Job: seal a moulded cover to the slanted flat of a robot's forearm casting against dust and splashes, IP54.

Coordinates start in the middle of the flat, x lengthwise. The cover's edge is a half ellipse on the -x side, 54.8 mm along x and 51.5 mm across as half axes. It runs on with almost straight sides to x = 53.5, half width 50.3 mm there, with 5 mm corners. The casting offers a seat 10 mm wide inside that edge.

Five screws pass at (-34, ±32), (38, ±44) and (47, 0). Round each, the cover has a foot of 5.6 mm diameter that stands on the casting and holds the cover 1 mm off it. A rib under the cover begins 13 mm in from the edge; stay clear of it. The cover comes off for service, and the seal should stay behind. 1,500 a year.

The feet fix the gap at 1 mm, so 1.5 mm closed-cell EPDM foam is squeezed by a third. It is soft enough for a plastic cover to close without bowing between its screws.

The outline follows the cover's edge. The band is 7 mm wide, which keeps it on the 10 mm seat with 3 mm to spare.

The screws stand about 6.5 mm from the edge, so their feet cut away about half of the band. Round each foot the foam therefore widens into an eye: a 5.6 mm hole with 3 mm of foam about it. On the inner side only 0.5 to 0.7 mm of that foam lies on the seat, so the seal against water along a screw is still to be tested. Nor can the foam stop water that follows the thread: the tapped holes go right through the seat's wall, about 7 mm thick, into the forearm. The five screws therefore have an all-round nylon patch that seals the thread, and are renewed when the cover has been off. The eyes reach up to 12.5 mm in from the edge and stay clear of the rib.

All of this is one flat shape, so it is die cut from sheet. It is glued to the casting.

CAD program (build123d, mm):

```python
"""Slanted gasket."""

import math
from build123d import *

CLEAR = {2.5: 2.9, 3: 3.4, 4: 4.5, 5: 5.5, 6: 6.6, 8: 9, 10: 11}
GASKET = 1.5
STOP_WALL = 1.1  # the foot round each cover screw, which stands on the casting and sets the squeeze
TUBE_R = 51
SLANT = 20
SLANT_END = 54
SLANT_SCREWS = [(-34, 32), (-34, -32), (38, 44), (38, -44), (47, 0)]  # with a nylon patch that seals the thread, as their holes go through into the forearm


def outline(points, plane=Plane.XY):
    """A closed sketch; a point's third number rounds that corner."""
    with BuildSketch(plane) as sketch:
        with BuildLine():
            Polyline([p[:2] for p in points], close=True)
        make_face()
        for x, y, radius in (p for p in points if len(p) == 3):
            fillet(sketch.vertices().sort_by_distance((x, y, 0))[0], radius)
    return sketch.sketch


def slant_outline(inset, plane, corner=5):
    """The slanted cover's edge: the tube's half ellipse, run on to the side arm."""
    r, end = TUBE_R + 0.5 - inset, SLANT_END - 0.5 - inset
    with BuildSketch(plane) as sketch:
        Ellipse(r / math.cos(math.radians(SLANT)), r)
        split(bisect_by=Plane.YZ, keep=Keep.BOTTOM)
        add(outline([(0, -r), (end, 1.2 - r, corner), (end, r - 1.2, corner), (0, r)]))
    return sketch.sketch


outer = slant_outline(0, Plane.XY)
inner = slant_outline(7, Plane.XY)
spots = SLANT_SCREWS
hole_d = CLEAR[3]

with BuildPart() as part:
    with BuildSketch():
        add(outer)
        add(inner, mode=Mode.SUBTRACT)
        for spot in spots:
            with Locations(spot):
                Circle(hole_d / 2 + STOP_WALL + 3.05)
                Circle(hole_d / 2 + STOP_WALL, mode=Mode.SUBTRACT)
    extrude(amount=GASKET, dir=(0, 0, 1))

result = part.part
```
